- Shapes a drone's outer wing, carries the aileron's servo and steadies the aileron's tube between its end hinges.
- Datum: x aft from the hinge line, z up from the section's chord line. The section runs from x -512 to +170, 74 mm thick with 10 mm of camber; the skins are 0.61 mm, glued.
- Main spar: 30.2 mm wide and about 63 mm high at x -310; the rib slides over it. Flat caps join it to the skins between the ribs.
- Nose tube: 7.9 mm. A rear spar closes the box at x -47.6, with an opening for this rib.
- Aileron tube: in a 14.9 mm sleeve at x 0, z +7.5. It enters from behind and must not leave again.
- Servo: M4 threads at x -61 and -189, z -7.5 and +22.5. In flight its rod pulls or pushes with up to 560 N, 94 mm from the rib.
- Cable grommet: 20 mm, x -225, z +7.5.
- Twelve a year.

Because the aileron's tube enters from behind, the rib ends in an open fork. Its 15.2 mm slot gives the sleeve 0.15 mm a side, and its prongs are 3.5 mm high. A 2.5 mm dowel, pressed upright through both prongs 8.9 mm behind the hinge line, shuts it. That hole is reamed in a jig. When the servo's rod pushes, the tube bears on the dowel with up to 560 N, in the middle of its 15.2 mm span: 700 MPa of bending if the prongs hold its ends fast, 1400 MPa if they don't. A soft dowel would bend, so it is a through-hardened one, ISO 8734 type A: at 550 HV or more, its steel has a tensile strength of about 1800 MPa.

The dowel needs metal on both sides, and 4.76 mm plate leaves 1.1 mm. The plate also backs the servo: 560 N at 94 mm tips it with 53 N m, about 410 N on each end's pair of screws, 128 mm apart.

The spar slot has 0.2 mm of play and leaves 4.8 mm of rib above and below, level with the caps. A notch open to the front takes the nose tube. Ahead of the spar there is room for lightening holes of 19, 32 and 43 mm; behind it, cable and servo need the plate.

Symmetric in thickness, the laser-cut 6061-T6 rib fits either wing.

CAD program (FreeCAD, mm):

```python
"""Wing rib 7, drawn flat: the finished plate's y is the brief's z, and its middle lies on z = 0. In the functions, y is the place along the wing."""

import math
import FreeCAD as App
import Part
from FreeCAD import Vector

BOND = 0.12  # glue line under a skin
SLIP = 0.2  # play of a spar, tab or longeron in its slot
PRESS = 0.03
SCREW_CLEAR = 4.5  # clearance holes
MEDIUM = 4.76
WING_SKIN = 0.61
RIB = MEDIUM

# Outer wing panel, at its root and its tip
SPAN = (2600, 5500)
LEAD = (-540, -425)
TRAIL = (197, 85)
THICK = (82, 50)
CAMBER = 10

# Aileron
HINGES = (2660, SPAN[1] - RIB / 2)
NOSE = (21.5, 9.5)
RISE = 7.5
TUBE = 12.7

# Aileron servo
SERVO_LENGTH = 140
SERVO_THICK = 40
SERVO_NOSE = 20
SERVO_SCREW = 4
LINK = 75

SLEEVE_WALL = 1.1
KEEPER, KEEPER_X, KEEPER_REACH = 2.5, 8.9, 12.5  # the hardened pin that shuts each of an aileron's forks
MAIN_SPAR_X = -310  # its edges follow the skins, one cap's thickness under them
SPAR_CAP = (12.7, MEDIUM)
SPAR_GLUE = 0.1
LEAF = 12.7
REAR_LUG_X = -50
EDGE_TUBE = 7.938
BOX_END = REAR_LUG_X + MEDIUM / 2
WING_DUCT_X = -225
DUCT_D = 20
FAR = 1000


def blend(pair, span, place):
    return pair[0] + (pair[1] - pair[0]) * ((place - span[0]) / (span[1] - span[0]))


def half_thickness(s):
    """Of a NACA four-digit section of unit thickness, at the share s of its chord."""
    return 1.4845 * math.sqrt(s) - 0.63 * s - 1.758 * s ** 2 + 1.4215 * s ** 3 - 0.5075 * s ** 4


def aerofoil_point(y, u):
    """u runs from 1 (upper trailing edge) through 0 (the nose) to -1."""
    lead, trail, thick = (blend(pair, SPAN, y) for pair in (LEAD, TRAIL, THICK))
    s = u * u
    return Vector(lead + s * (trail - lead), y, 4 * CAMBER * s * (1 - s) + math.copysign(thick * half_thickness(s), u))


def aerofoil_height(x, y, side):
    lead, trail = (blend(pair, SPAN, y) for pair in (LEAD, TRAIL))
    return aerofoil_point(y, side * math.sqrt(min(max((x - lead) / (trail - lead), 0), 1))).z


def end_points(y, inset, reach=0.95):
    points = []
    for k in range(-24, 25):
        u = -reach * k / 24
        chordwise = aerofoil_point(y, u + 1e-4) - aerofoil_point(y, u - 1e-4)
        normal = chordwise.cross(aerofoil_point(y + 1, u) - aerofoil_point(y, u))
        normal.normalize()
        points.append(aerofoil_point(y, u) - Vector(normal.x, 0, normal.z) * (inset / (1 - normal.y ** 2)))
    return points


def aerofoil(y, inset):
    """The section's face, laid flat in XY."""
    points = [blend(pair, SPAN, y) for pair in zip(*(end_points(end, inset) for end in SPAN))]
    points = [Vector(p.x, p.z, 0) for p in points]
    curve = Part.BSplineCurve()
    curve.interpolate(Points=points, Parameters=[float(i) for i in range(len(points))])
    return Part.Face(Part.Wire([curve.toShape(), Part.LineSegment(points[-1], points[0]).toShape()]))


def skin_room(xs, y, below):
    """The lowest and the highest z of something that spans the xs, and keeps so far below both skins."""
    return [side * (min(side * aerofoil_height(x, y, side) for x in xs) - WING_SKIN - below) for side in (-1, 1)]


def servo_feet():
    """The four tapped holes in a servo's back, from its shaft."""
    edge = 1.5 * SERVO_SCREW
    return [(x, k * (SERVO_THICK / 2 - edge + 1)) for x in (SERVO_NOSE - edge, SERVO_NOSE - SERVO_LENGTH + edge) for k in (-1, 1)]


def fork_half(y):
    """Half the height of a fork over its prongs."""
    return min(blend(NOSE, HINGES, y) - 1.5, TUBE / 2 + SLEEVE_WALL + 3.65)


def edge_tube_ends():
    """The nose tube runs between a panel's end ribs."""
    line = [end_points(y, WING_SKIN + BOND + EDGE_TUBE / 2)[24] for y in SPAN]
    return [blend(line, SPAN, y) for y in (HINGES[0] + RIB, HINGES[1] - RIB)]


def slot(x, y, length, width):
    """A round-ended cutter about (x, y); length runs between the centres of its ends."""
    a, b, r = x - length / 2, x + length / 2, width / 2
    edges = [
        Part.LineSegment(Vector(a, y - r, -RIB), Vector(b, y - r, -RIB)),
        Part.Arc(Vector(b, y - r, -RIB), Vector(b + r, y, -RIB), Vector(b, y + r, -RIB)),
        Part.LineSegment(Vector(b, y + r, -RIB), Vector(a, y + r, -RIB)),
        Part.Arc(Vector(a, y + r, -RIB), Vector(a - r, y, -RIB), Vector(a, y - r, -RIB)),
    ]
    return Part.Face(Part.Wire([e.toShape() for e in edges])).extrude(Vector(0, 0, 2 * RIB))


y = 3300
outer = y + RIB / 2
end = BOX_END - SPAR_GLUE

# Main spar slot
bottom, top = skin_room([MAIN_SPAR_X + k * SPAR_CAP[0] / 2 for k in (-1, 1)], y - RIB / 2, BOND + SPAR_CAP[1] + SPAR_GLUE)
spar_z = (bottom + top) / 2
spar_width = MEDIUM + 2 * LEAF
spar_height = top - bottom

holes = [(x - LINK, RISE + z, SCREW_CLEAR) for x, z in servo_feet()]
holes.append((WING_DUCT_X, RISE, DUCT_D))
taken = [
    (MAIN_SPAR_X - spar_width / 2 - 6, MAIN_SPAR_X + spar_width / 2 + 6),
    (SERVO_NOSE - SERVO_LENGTH - LINK - 4, 0),
    (WING_DUCT_X - DUCT_D / 2 - 6, WING_DUCT_X + DUCT_D / 2 + 6),
]
x = blend(LEAD, SPAN, outer) + 22
while x < end:  # lightening holes wherever there is room
    top, bottom = (aerofoil_height(x + 10, outer, side) for side in (1, -1))
    d = round(top - bottom - 24)
    if d >= 16 and x + d < end - 8 and all(x + d < a or x > b for a, b in taken):
        low, high = (aerofoil_height(x + d, outer, side) for side in (-1, 1))
        d = min(d, round(high - low - 20))
        holes.append((x + d / 2, (top + bottom + low + high) / 4, d))
        x += d + 8
    x += 4

section = aerofoil(outer, WING_SKIN + BOND)
plate = section.extrude(Vector(0, 0, RIB / 2)).fuse(section.extrude(Vector(0, 0, -RIB / 2)))
plate = plate.cut(Part.makeBox(FAR, 400, 2 * RIB, Vector(end, -200, -RIB)))

# open to the rear: the surface's tube slides in
half = fork_half(y)
fork = Part.makeBox(KEEPER_REACH - end, 2 * half, RIB, Vector(end, RISE - half, -RIB / 2))
plate = plate.fuse(fork).removeSplitter()
plate = plate.cut(slot(20, RISE, 40, TUBE + 2 * SLEEVE_WALL + 0.3))

# notch for the nose tube
root, tip = edge_tube_ends()
sweep_back = EDGE_TUBE / 2 * ((tip - root).Length / (tip.y - root.y) - 1)
notch_x = blend((root.x, tip.x), (root.y, tip.y), outer) + sweep_back - 10
plate = plate.cut(slot(notch_x, 0, 20, EDGE_TUBE + SLIP))

width, height = spar_width + SLIP, spar_height + SLIP
plate = plate.cut(Part.makeBox(width, height, 2 * RIB, Vector(MAIN_SPAR_X - width / 2, spar_z - height / 2, -RIB)))

for x, z, d in holes:
    plate = plate.cut(Part.makeCylinder(d / 2, 2 * RIB, Vector(x, z, -RIB)))

# keeper pin, through both prongs
plate = plate.cut(Part.makeCylinder((KEEPER - PRESS) / 2, 2 * half, Vector(KEEPER_X, RISE - half, 0), Vector(0, 1, 0)))

result = plate
Part.show(result)
```
